- Closes the connector box behind a robot's base and carries its two plug sockets and a small circuit board.
- Datum: centre of the plate, x across, y up, in mm.
- Box: opening 164 × 98, face about 210 × 140. Six M5 screws at x = -90, 0, 90 and y = ±56, through a rubber gasket.
- Power socket at x = -55: cut-out 35 × 86, M4 screws at ±16, ±51.5 from its centre.
- Signal socket at x = 58: cut-out 35 × 52, M4 screws at ±16, ±35.
- The board hangs behind the middle on M3 standoffs at (±28, ±38).
- Load: the push and pull of heavy plugs with locking levers.
- Spatter and dust outside. The back is hard to reach once wired.
- 400 a year.

It is a flat plate with many holes and two rectangular openings, so a laser cuts it in one pass, at any volume.

I choose 3 mm mild steel. It stays flat enough on its gasket between six screws, and it is thick enough to thread: four turns of M4 and six of M3. Sockets and board therefore need no nuts behind, where nobody could hold them once the wires are on. The threads are made in a jig after cutting.

The outline is 196 × 126 mm with 6 mm corners. It covers the opening by 16 mm at the sides and 14 mm above and below, which gives the gasket its land. The board's screws sit between the two cut-outs, so the board lies between the backs of the sockets. Paint protects the steel, and the twelve threads are masked from it. But paint and gasket also part the plate from the earthed box, and it carries a 200 V socket: painted all over, it would have no sure earth. So the masking also leaves a bare ring, 12 mm across, round the M5 hole at x = 0, y = 56 on the outer face. There a serrated washer, 10 mm across, under the screw's head ties the plate to the box, and this screw goes in without thread locker. I ask the box's designer to keep the M5 thread behind it free of paint too. Once the screw is tight, a dab of paint over head and ring keeps rust out.

The part in FreeCAD (millimetres):

```python
"""Connector plate."""

import FreeCAD as App
import Part
from FreeCAD import Vector


def grid_of(xs, ys):
    return [(x, y) for x in xs for y in ys]


CLEARANCE = {3: 3.4, 4: 4.5, 5: 5.5, 6: 6.6, 8: 9, 10: 11, 12: 13.5, 16: 18}
PANEL, PANEL_THICK = (196, 126), 3.04
# bolts: places on the joint face, thread
PANEL_BOLTS = (grid_of((-90, 0, 90), (-56, 56)), 5)
INLETS = {
    name: ((x, 0), (35, cutout), (grid_of((-16, 16), (-holes / 2, holes / 2)), 4))
    for name, x, cutout, holes in (("Inlet", -55, 86, 103), ("Signal inlet", 58, 52, 70))
}  # bulkhead housings of sizes 16B and 6B
BOARD_BOLTS = (grid_of((-28, 28), (-38, 38)), 3)


def bore(d, points, at=(0, 0)):
    """Holes through the plate."""
    return [Part.makeCylinder(d / 2, PANEL_THICK, Vector(at[0] + x, at[1] + y, 0)) for x, y in points]


def tapped(bolts, at=(0, 0)):
    """The threads under a joint face."""
    points, m = bolts
    return bore(m, points, at)


def cleared(bolts):
    """The clearance holes above a joint face."""
    points, m = bolts
    return bore(CLEARANCE[m], points)


def oblong(width, height, radius, at=(0, 0)):
    """A block as thick as the plate, with rounded upright edges."""
    block = Part.makeBox(width, height, PANEL_THICK, Vector(at[0] - width / 2, at[1] - height / 2, 0))
    upright = [e for e in block.Edges if e.BoundBox.ZLength > PANEL_THICK / 2]
    return block.makeFillet(radius, upright)


plate = oblong(*PANEL, 6)
cuts = cleared(PANEL_BOLTS)  # the one at (0, 56) earths the plate: no paint round it on the outer face, 12 across
for at, cutout, bolts in INLETS.values():
    cuts.append(oblong(*cutout, 2, at))
    cuts += tapped(bolts, at)
cuts += tapped(BOARD_BOLTS)

result = plate.cut(cuts).removeSplitter()
Part.show(result)
```
